A hand-pushed bridge runs on two profile rails and needs a soft stop at each rail end, 400 a year in all. The bridge weighs up to 6.5 kg and arrives at 0.5 m/s, and two stops share the blow.

Take the beam's top, on which the rail lies, as datum. The rail is 15 mm wide and 15 high, with a waist 11 wide between heights 6.75 and 9. It ends 0.5 mm before an upright bracket face, 28 wide and 28 high, which has a 6.6 mm hole 16 mm up. The runner's end face comes from the other side. It is about 29 mm wide, reaches from 4.3 to 22 mm high, and straddles the rail.

You may use up to 15 mm along the rail. The rails are oiled. The stop must stay in place even if its bond to the bracket fails.

Each stop takes half of ½ x 6.5 x 0.5², or 0.4 J. Stopping in 3 mm means a peak of about 270 N. On the roughly 340 mm² of runner face that is 0.8 MPa, which suits rubber of about 50 Shore A squeezed by a third. So I make the pad 10 mm thick, in NBR because of the rail's oil.

It has the same outline all through, so it is cut from sheet. It is 28 mm wide like the bracket and 24 mm high, which covers the runner's face but for 0.5 mm at each side.

The cut-out follows the rail with 0.2 mm of play. At the waist the rubber reaches 1.8 mm under each side of the rail's head. The pad slides on from the rail's end and cannot lift off if the adhesive lets go. Nothing but the adhesive holds it along the rail, though: a loose pad can wander from the bracket until the runner pushes it back. So the pad as drawn misses the need to stay in place without its bond. It must get a rubber knob on its back, in place of its own hole, that snaps through the bracket's hole: a neck 6.5 mm thick and 4 mm long, like the bracket's wall, and a head of 8.5 mm behind it. The neck joins the pad above the cut-out. Such a pad must be moulded, not cut from sheet. The top corners are rounded to 2 mm. A 6.6 mm hole lies 16 mm up, in line with the bracket's, and opens into the cut-out.

The model, in CadQuery:

```python
"""Stop pad. Rides the rail's waist, so it cannot drop off. Its back lies on x = 0."""

import cadquery as cq

BRACKET = 28
BRACKET_HOLE_AT = 16
PAD_H, PAD_T, PAD_CORNER, PAD_PLAY = 24, 10, 2, 0.2  # 50 Shore A; two stop the loaded bridge from 0.5 m/s in 3 mm, at 0.8 MPa
RAIL = 15
RAIL_WAIST = 11
CLEAR = {2: 2.4, 2.5: 2.9, 3: 3.4, 4: 4.5, 5: 5.5, 6: 6.6}


def rail_section(play):
    w, n = RAIL / 2 + play, RAIL_WAIST / 2 + play
    side = [(w, -play), (w, RAIL * 0.3), (n, RAIL * 0.45), (n, RAIL * 0.6), (w, RAIL * 0.75), (w, RAIL * 0.92 + play), (w - RAIL * 0.08, RAIL + play)]
    return cq.Workplane("YZ").polyline(side + [(-y, z) for y, z in reversed(side)]).close()


pad = (
    cq.Workplane("YZ")
    .rect(BRACKET, PAD_H, centered=(True, False))
    .extrude(-PAD_T)
    .edges("|X and >Z")
    .fillet(PAD_CORNER)
    .faces(">X")
    .workplane(origin=(0, 0, BRACKET_HOLE_AT))
    .hole(CLEAR[6])
    .cut(rail_section(PAD_PLAY).extrude(PAD_T, both=True))
)

result = pad
```
